Please design the spring that shuts a small dust flap behind a keyhole. The flap turns on a 1 mm pin, and everything here is measured from that pin's axis. Two hinge ears leave 5.6 mm of free pin between them. The cover's inner face lies 0.9 mm in front of the axis and limits the room there. With the flap shut, its inner face is 0.6 mm in front of the axis and extends to the left, starting 0.65 mm from the axis. The fixed wall to push against is 1.6 mm to the right. The flap can swing inward by up to 98 degrees when a key goes in, and must close again on its own. It weighs a fraction of a gram, so a light force is enough, and a strong one would only hinder the key. Conditions are indoor, dusty and at times damp. 200,000 are needed yearly.

With only 0.4 mm between the pin's surface and the cover, a torsion coil round the pin must use very fine wire. I choose 0.2 mm stainless spring wire, 301, coiled automatically. The coil's mean radius is 0.72 mm, which clears the pin by 0.12 mm and the cover by 0.08 mm. Fully wound, the coil draws in by 0.02 mm and still clears the pin by 0.1 mm.

The wide swing sets the number of turns. With just over 14 turns the rate is about 0.23 Nmm per radian, so 98 degrees adds 0.39 Nmm and about 500 MPa of bending stress. Half the turns would double that. The coil is 3.75 mm long and fits between the ears.

One end runs straight to the fixed wall as a foot. The other bends through 85 degrees on a 0.5 mm radius and rests as a leg on the flap's inner face. Opening the flap winds the coil up.

The model shows the spring free, as it is coiled. Coiled to the very shape it takes with the flap shut, it would be slack there, and the flap would hang loose behind the keyhole. So the leg stands 60 degrees further forward, and fitting the spring winds it by that much. It then holds the flap shut with 0.24 Nmm and reaches 0.63 Nmm and about 800 MPa at 98 degrees, which hard-drawn 301 wire this fine bears well.

The model, in FreeCAD:

```python
"""Shutter spring in its free shape, as coiled; fitting winds it up."""

import FreeCAD as App
import Part
from FreeCAD import Vector
from math import radians, sin

CAVITY_RIGHT = 3.7
PLAY = 0.2  # of the flap's ears on the pin
PIN_D = 1
PIN_X = 2.1
EAR_R = (PIN_D + PLAY) / 2
TORSION_WIRE = 0.2
TORSION_R = 0.72
TORSION_TURNS = 14
TORSION_PITCH = 0.25
TORSION_FREE = 60  # degrees by which the leg stands further forward than LEG_AT until the spring is fitted
FOOT_AT, LEG_AT, KINK_R, KINK_ANGLE = 20, 150, 0.5, 85  # degrees at which the wire meets and leaves the coil, and the leg's kink


def torsion_path():
    """Foot on the cavity's wall, coil, kink and leg of the shutter spring, which winds up as the flap opens.
    About the pin along z; x to the right, y forward to the cover."""
    origin, z_axis = Vector(0, 0, 0), Vector(0, 0, 1)
    height = (TORSION_TURNS + (LEG_AT - TORSION_FREE - FOOT_AT) / 360) * TORSION_PITCH
    helix = Part.makeHelix(TORSION_PITCH, height, TORSION_R)
    helix.translate(Vector(0, 0, -height / 2))
    helix.rotate(origin, z_axis, FOOT_AT)
    coil = helix.Edges[0]
    start, end = coil.valueAt(coil.FirstParameter), coil.valueAt(coil.LastParameter)
    start_dir, end_dir = coil.tangentAt(coil.FirstParameter), coil.tangentAt(coil.LastParameter)
    foot = (CAVITY_RIGHT - PIN_X - TORSION_WIRE / 2 - start.x) / start_dir.x

    # The kink leaves the coil at a tangent; its middle lies halfway in direction between tangent and chord
    chord_dir = App.Rotation(z_axis, -KINK_ANGLE / 2).multVec(end_dir)
    chord = 2 * KINK_R * sin(radians(KINK_ANGLE / 2))
    middle = end + (end_dir + chord_dir) * (chord / 2 / (1 + end_dir.dot(chord_dir)))
    kink = Part.Arc(end, middle, end + chord_dir * chord).toShape()
    kink_end, kink_dir = kink.valueAt(kink.LastParameter), kink.tangentAt(kink.LastParameter)

    fitted = App.Rotation(z_axis, TORSION_FREE)  # from here the leg reaches the shut flap's inner face
    leg = (EAR_R - TORSION_WIRE / 2 - fitted.multVec(kink_end).y) / fitted.multVec(kink_dir).y
    return [
        Part.LineSegment(start + start_dir * foot, start).toShape(),
        coil,
        kink,
        Part.LineSegment(kink_end, kink_end + kink_dir * leg).toShape(),
    ]


edges = torsion_path()
path = Part.Wire(edges)
first = edges[0]
profile = Part.Circle(
    first.valueAt(first.FirstParameter), first.tangentAt(first.FirstParameter), TORSION_WIRE / 2
).toShape()
spring = path.makePipeShell([Part.Wire([profile])], True, False)

result = spring
Part.show(result)
```
